- Joins a servo motor to a robot's elbow reducer and closes the reducer's grease space.
- Datum: the rear face of the reducer's flange, 145 mm across, with 16 M6 screws evenly spaced on a 135 mm circle, two of them astride the top. A 124 mm spigot with an O-ring stands 5 mm out of it.
- Planet gears sweep 96 mm and stand 6 mm past the datum.
- Motor face: 38 mm from the datum, 80 mm square, one flat side up, with a 70 mm spigot 3 mm high and four M6 screws on a 90 mm circle. A 1.5 mm O-ring lies round the spigot.
- All of it sits in a 146 mm bore, 66 mm deep from the datum.
- Old grease must get out at the top with the motor in place, through an M8 plug.
- Load: a 3.4 kg motor and 3.4 N m of its torque.
- One per robot, 300 a year.

Motor and reducer must share one axis, so this is a lathe part. The 124 mm reducer seat and the 70 mm motor bore can be cut from the same side in one chucking. The loads are small, and 6061 turned from a sawn slug, then anodised, is light and quick to cut.

A 12 mm flange takes the 16 screws. The boss behind it is 120 mm across, which leaves room for their heads, and ends at the motor face. Inside, a chamber 102 mm wide and 9 mm deep clears the planet gears. A shallow rebate round the motor's bore holds the O-ring.

The plate lies sunk in its bore, so a grease outlet in its rim couldn't be reached. The M8 port therefore opens in the motor face, 47 mm above the axis. That is just outside the motor's 40 mm half width and still over the chamber.

The model, in OpenSCAD:

```openscad
// Elbow motor plate.

$fn = 192;
eps = 0.01;

LEAD = 0.6;  // lead-in of bores and spigots
PITCH = [[6, 1], [8, 1.25]];
CLEAR = 6.6;

// Motor
motor_spigot = 70;
motor_circle = 90;
motor_screw = 6;

// Gear
outer = 145;
spigot = 124;
flange = 45;
back = 50;
circle_d = 135;
motor_at = 83;
plate = 12;
boss = 120;
room = 102;
room_deep = 9;
port_circle = 94;

CASE_SCREWS = 16;
CASE_FIRST = 11.25;
GROOVE = [2.1, 1.2];  // width and depth
NIPPLE = 8;  // thread of the grease outlet, which a plug closes
NIPPLE_THREAD = 10;  // its tapped depth

high = motor_at - flange;
recess = back - flange + 0.5;
rebate = motor_spigot + 2 * GROOVE[0];  // for an O-ring that lies round the spigot
port_deep = 1 + high - room_deep;

function circle_of(diameter, count, first = 0) =
    [for (k = [0 : count - 1])
        let (a = first + 360 * k / count)
        diameter / 2 * [cos(a), sin(a)]];

function xy(p) = [p[0], p[1]];
function toward(p, q, c) = xy(p) + (xy(q) - xy(p)) * c / norm(xy(q) - xy(p));

// A polygon's corners; [a, b, c] is broken by a chamfer of c.
function chamfered(points) =
    let (n = len(points))
    [for (i = [0 : n - 1])
        let (p = points[i], before = points[(i + n - 1) % n], after = points[(i + 1) % n])
        each len(p) > 2 ? [toward(p, before, p[2]), toward(p, after, p[2])] : [p]];

function point_of(diameter) = diameter / 2 / tan(70);

function core_drill(thread) = round(10 * (thread - lookup(thread, PITCH) + 0.01)) / 10;

// Round holes, from height z down.
module drilled(z, points, diameter, deep) {
    for (p = points)
        translate([p[0], p[1], z - deep])
            cylinder(d = diameter, h = deep + eps);
}

// Blind tapped holes, with the core drilled past the thread.
module tapped(z, points, thread, deep) {
    core = core_drill(thread);
    floor_deep = deep + 2 * lookup(thread, PITCH);
    for (p = points)
        translate([p[0], p[1], z])
            rotate_extrude()
                polygon([
                    [0, eps],
                    [thread / 2, eps],
                    [thread / 2, -deep],
                    [core / 2, -deep],
                    [core / 2, -floor_deep],
                    [0, -floor_deep - point_of(core)]
                ]);
}

module plate_section() {
    polygon(chamfered([
        [spigot / 2, 0, LEAD],
        [outer / 2, 0, LEAD],
        [outer / 2, plate, LEAD],
        [boss / 2, plate],
        [boss / 2, high, LEAD],
        [rebate / 2, high],
        [rebate / 2, high - GROOVE[1]],
        [motor_spigot / 2, high - GROOVE[1], 0.3],
        [motor_spigot / 2, room_deep],
        [room / 2, room_deep],
        [room / 2, recess],
        [spigot / 2, recess]
    ]));
}

difference() {
    rotate_extrude() plate_section();

    drilled(plate, circle_of(circle_d, CASE_SCREWS, CASE_FIRST), CLEAR, plate + eps);
    tapped(high, circle_of(motor_circle, 4, 45), motor_screw, 2 * motor_screw);

    // The grease outlet, at the top, in the rim.
    drilled(high, [[0, port_circle / 2]], core_drill(NIPPLE), port_deep);
    drilled(high, [[0, port_circle / 2]], NIPPLE, NIPPLE_THREAD);
}
```
